A leg support hangs on a rolling stand by the round lower end of its thigh strut. This part lies between the strut and the stand's steel hanger, and keeps the two from scratching each other.

Datum: the hanger's top face, on the centreline of its slot; x outward, y backward.

- Hanger: 3 mm thick. The slot is 12.4 mm wide, open at the front and closed at y = 12. Two M3 threads at x = ±10.5, y = 16.
- Strut end: a 45 mm disc about a sideways axis, 24.5 mm above the hanger and at x = −1.3. It reaches 13 mm inward and 8.5 mm outward of its centre, with edges rounded 7 and 6 mm, and its foot leans 3 degrees outward.
- A 6 x 25 mm steel bar runs down from the strut through the slot, leaning 17 degrees forward.
- The leg weighs up to 3 kg. It is lifted, then drawn out forward.
- 300 a year.

The seat has to match a rounded disc that leans 3 degrees, and only 300 are needed. Sintering PA12 makes that hollow without a tool, and nylon does not mark the strut.

The body is a 30 x 42 x 5 mm plate. The strut's own shape is cut out of its top, about 3 mm deep, so the leg centres itself and has to be lifted before it can leave.

An 11.6 mm wide tongue reaches 3 mm down into the hanger's slot, with 0.4 mm of room on each side, and lines the steel edges. An 8.4 mm slot runs through plate and tongue for the 6 mm bar. It is open at the front, so the leg can be drawn out, and leaves 1.6 mm of nylon on each side.

Both screws are countersunk and stand behind the seat, clear of the strut.

The model, in CadQuery:

```python
"""Left cradle."""

import math
import cadquery as cq

CLEAR = {3: 3.4, 4: 4.5, 8: 9}
SUNK_HEAD = 2.24  # ISO 10642: head diameter over thread diameter
SHEET = 3
HANGER_Z = 743
SLOT_W, SLOT_BACK, SLOT_PLAY = 12.4, 12, 0.4
CRADLE_W, CRADLE_L, CRADLE_H, CRADLE_SLOT = 30, 42, 5, 8.4
CRADLE_SCREWS = [(-10.5, 16), (10.5, 16)]
HANG_Z = 767.5
SPLAY = 3
STRUT_W, STRUT_FACE, STRUT_EDGE, COVER_FACE, COVER_EDGE = 45, 8.5, 6, -13, 7
STRUT_HALF = STRUT_W / 2


def span(u0, u1, v0, v1, radius):
    return (
        cq.Sketch()
        .push([((u0 + u1) / 2, (v0 + v1) / 2)])
        .rect(u1 - u0, v1 - v0)
        .reset()
        .vertices()
        .fillet(radius)
    )


NOSE_SHIFT = (HANG_Z - HANGER_Z) * math.tan(math.radians(SPLAY))  # the leaning bar passes the middle of the slot

nose = (
    cq.Workplane("YZ", origin=(COVER_FACE, 0, 0))
    .circle(STRUT_HALF)
    .extrude(STRUT_FACE - COVER_FACE)
    .faces("<X").edges().fillet(COVER_EDGE)
    .faces(">X").edges().fillet(STRUT_EDGE)
    .rotate((0, 0, 0), (0, 1, 0), -SPLAY)
    .translate((-NOSE_SHIFT, 0, HANG_Z - HANGER_Z))
)

tongue = (
    cq.Workplane("XY")
    .placeSketch(span(SLOT_PLAY - SLOT_W / 2, SLOT_W / 2 - SLOT_PLAY, -CRADLE_L / 2, SLOT_BACK - SLOT_PLAY, 3))
    .extrude(-SHEET)
)
slot = (
    cq.Workplane("XY")
    .placeSketch(span(-CRADLE_SLOT / 2, CRADLE_SLOT / 2, -CRADLE_L, SLOT_BACK - 2, 1))
    .extrude(2 * CRADLE_H, both=True)
)

cradle = (
    cq.Workplane("XY")
    .rect(CRADLE_W, CRADLE_L)
    .extrude(CRADLE_H)
    .edges("|Z").fillet(4)
    .faces(">Z").edges().chamfer(0.8)
    .union(tongue)
    .cut(slot)
    .cut(nose)
    .copyWorkplane(cq.Workplane("XY", origin=(0, 0, CRADLE_H)))
    .pushPoints(CRADLE_SCREWS)
    .cskHole(CLEAR[3], 3 * SUNK_HEAD, 90, CRADLE_H)
)

result = cradle
```
